Twenty of these a year close the underside of an indoor robot and carry its power units. Take the middle of the front row of fixing screws as datum, x to the rear. Two cross walls, 10 mm thick, have M5 threads at x = 0 and 304, y = ±70 and ±190; side plates stand at y = ±228. Four units stand on top with M4 threads in their feet: charger (111.5 ±70, −182 ±25), motor driver (114 ±65, 178 ±30), fuse block (119 ±50, 101) and contactor (114 ±20, −100). A 3.7 kg battery slides in across the plate between x = 204 and 299. A charging coil's cup hangs below, centred at (81, 0), with four M4 on a 116 mm circle at 45 degrees; its 10 mm square plug rises at (51.5, −25). Everything together weighs 5.4 kg. The floor is 32 mm below.

The plate only has to hold 53 N between two walls, so thin sheet will do. At 3 mm, with all of that load in the middle of the 304 mm span, it sags 53 × 304³ / (48 × 70,000 × 1024) = 0.4 mm. That costs the coil's gap almost nothing.

I cut it from 5052 sheet by laser, with all 25 holes in the same run, so nothing is drilled afterwards. It is 320 x 455 mm. That laps 3 mm past each wall and leaves 0.5 mm to each side plate, so the loaded plate can be lifted in from below.

The units' screws come from underneath and the cup's from above. No hole falls in the battery's strip, so no screw head can catch the battery as it slides. A 20 mm hole passes the coil's plug with about 3 mm to spare at its corners.

The model, in build123d:

```python
"""Belly plate. The front row of fixing screws is at x = 131 here, and z = 0 is the underside."""

import math
from typing import NamedTuple
from build123d import *

UP = (0, 0, 1)
DOWN = (0, 0, -1)
SIDES = (-1, 1)
BASE = (Align.CENTER, Align.CENTER, Align.MIN)
PITCH = {3: 0.5, 4: 0.7, 5: 0.8, 6: 1, 8: 1.25}
CLEARANCE = {3: 3.4, 4: 4.5, 5: 5.5, 6: 6.6, 8: 9}
CAP_HEAD = {3: 5.5, 4: 7, 5: 8.5, 6: 10, 8: 13}
SUNK_HEAD = 2.24  # ISO 10642, in screw diameters
RUN_OUT = 3  # pitches drilled past a blind thread


class Holes(NamedTuple):
    """Like holes that go in one way. kind: clear, sunk, bored or tap for a screw of size d; ream, plain or flat (bottomed) of diameter d.

    mouth: the diameter of a countersink of their own.
    """
    kind: str
    d: float
    way: tuple
    spots: list
    depth: float
    through: bool = True
    mouth: float = 0


def circle(diameter, count, start=0):
    turns = [math.radians(start + 360 * k / count) for k in range(count)]
    return [(diameter / 2 * math.cos(a), diameter / 2 * math.sin(a)) for a in turns]


def both(*values):
    return sorted(s * v for v in values for s in SIDES)


def grid(xs, ys):
    return [(x, y) for x in xs for y in ys]


def level(points, z):
    return [(x, y, z) for x, y in points]


SIDE_Y = 228
WALL_X = (131, 435)
WALL_T = 10
DECK_PLAY = 0.5
BELLY_SCREW_Y = both(70, 190)
BELLY_T, BELLY_OVERHANG = 3, 3
FLOOR_R = 2
CHARGER_AT = (242.5, -182)
CHARGER_SCREWS = grid(both(70), both(25))
DRIVER_AT = (245, 178)
DRIVER_SCREWS = grid(both(65), both(30))
FUSES_AT = (250, 101)
FUSES_SCREWS = grid(both(50), [0])
CONTACTOR_AT = (245, -100)
CONTACTOR_SCREWS = grid(both(20), [0])
COIL_AT = (212, 0)
COIL_PLUG = (-29.5, -25)
COIL_PLUG_HOLE = 20
CARRIER_SCREWS = circle(116, 4, 45)


def shifted(at, points):
    return [(at[0] + x, at[1] + y) for x, y in points]


BELLY_HOLES = {
    "walls": Holes("clear", 5, UP, level(grid(WALL_X, BELLY_SCREW_Y), 0), BELLY_T),
    "carrier": Holes("clear", 4, DOWN, level(shifted(COIL_AT, CARRIER_SCREWS), BELLY_T), BELLY_T),
    "units": Holes("clear", 4, UP, level(shifted(CHARGER_AT, CHARGER_SCREWS) + shifted(DRIVER_AT, DRIVER_SCREWS) + shifted(FUSES_AT, FUSES_SCREWS)
                                         + shifted(CONTACTOR_AT, CONTACTOR_SCREWS), 0), BELLY_T)}


def bore_of(row):
    """The diameter of a row's holes; threads are plain, at their major diameter."""
    return CLEARANCE[row.d] if row.kind in ("clear", "sunk", "bored") else row.d


def counterbore_of(row):
    return CAP_HEAD[row.d] + 1.5, row.d + 0.5


def drill(*rows):
    """Cuts rows of holes in the part that is being built."""
    for row in rows:
        with Locations(*[Plane(spot, z_dir=row.way) for spot in row.spots]):
            Cylinder(bore_of(row) / 2, row.depth, align=BASE, mode=Mode.SUBTRACT)
            if row.kind == "sunk":
                head = SUNK_HEAD * row.d / 2
                Cone(head, row.d / 2, head - row.d / 2, align=BASE, mode=Mode.SUBTRACT)
            if row.kind == "bored":
                wide, deep = counterbore_of(row)
                Cylinder(wide / 2, deep, align=BASE, mode=Mode.SUBTRACT)
            if row.mouth:
                Cone(row.mouth / 2, row.d / 2, (row.mouth - row.d) / 2, align=BASE, mode=Mode.SUBTRACT)
            elif row.kind == "ream":
                Cone(row.d / 2 + 0.3, row.d / 2, 0.3, align=BASE, mode=Mode.SUBTRACT)
            if row.kind == "tap" and not row.through:
                Cylinder((row.d - PITCH[row.d]) / 2, row.depth + RUN_OUT * PITCH[row.d], align=BASE, mode=Mode.SUBTRACT)


def boxes(*spans, r=0):
    """Rectangles, each (x from, x to, y from, y to), with corners of radius r."""
    with BuildSketch() as outline:
        for x0, x1, y0, y1 in spans:
            with Locations(((x0 + x1) / 2, (y0 + y1) / 2)):
                Rectangle(x1 - x0, y1 - y0)
        if r:
            fillet(outline.vertices(), r)
    return outline.sketch


over, edge = WALL_T / 2 + BELLY_OVERHANG, SIDE_Y - DECK_PLAY
with BuildPart() as belly:
    extrude(boxes((WALL_X[0] - over, WALL_X[1] + over, -edge, edge), r=FLOOR_R), BELLY_T)
    with Locations(*shifted(COIL_AT, [COIL_PLUG])):  # the charging coil's socket stands up through this
        Hole(COIL_PLUG_HOLE / 2)
    drill(*BELLY_HOLES.values())

result = belly.part
```
